Behind a mower's cutting deck hangs a rubber flap, 560 mm wide and 5 mm thick, that stops thrown stones. This part presses the flap's upper edge against the rear face of a 40 mm square cross tube. The tube has four M6 threads on its mid-height, at 80 and 240 mm either side of the middle, and the flap's top edge lies 12 mm above that line. The cutter's tips strike stones at 79 m/s, and the flap drags over grass and slush. One per machine, 600 a year.

Four screws alone would let the rubber tear out at its holes, so the clamp has to spread their force along the whole edge. A 20 × 3 mm flat bar does that. It is 540 mm long and ends 10 mm inside the flap on either side. Centred on the screws, its upper edge stays 2 mm below the flap's.

The four holes are 6.6 mm, the normal clearance for M6, and repeat the tube's pattern. The outer ones lie 30 mm from the ends, so little of the bar overhangs. Flat bar already has the right section, which leaves only sawing, drilling in a jig and powder coating.

CAD program (CadQuery, mm):

```python
"""Flap strip."""

import cadquery as cq

HEAVY = 3
CLEAR = {4: 4.5, 6: 6.6, 8: 9, 10: 11, 12: 13.5}  # clearance holes, ISO 273
FLAP_STRIP = (540, 20)
FLAP_BOLTS = (-240, -80, 80, 240)


def make_flap_strip():
    return (
        cq.Workplane("XY")
        .rect(*FLAP_STRIP[::-1])
        .extrude(HEAVY)
        .faces(">Z")
        .workplane(origin=(0, 0, HEAVY))
        .pushPoints([(0, y) for y in FLAP_BOLTS])
        .hole(CLEAR[6])
    )


result = make_flap_strip()
```
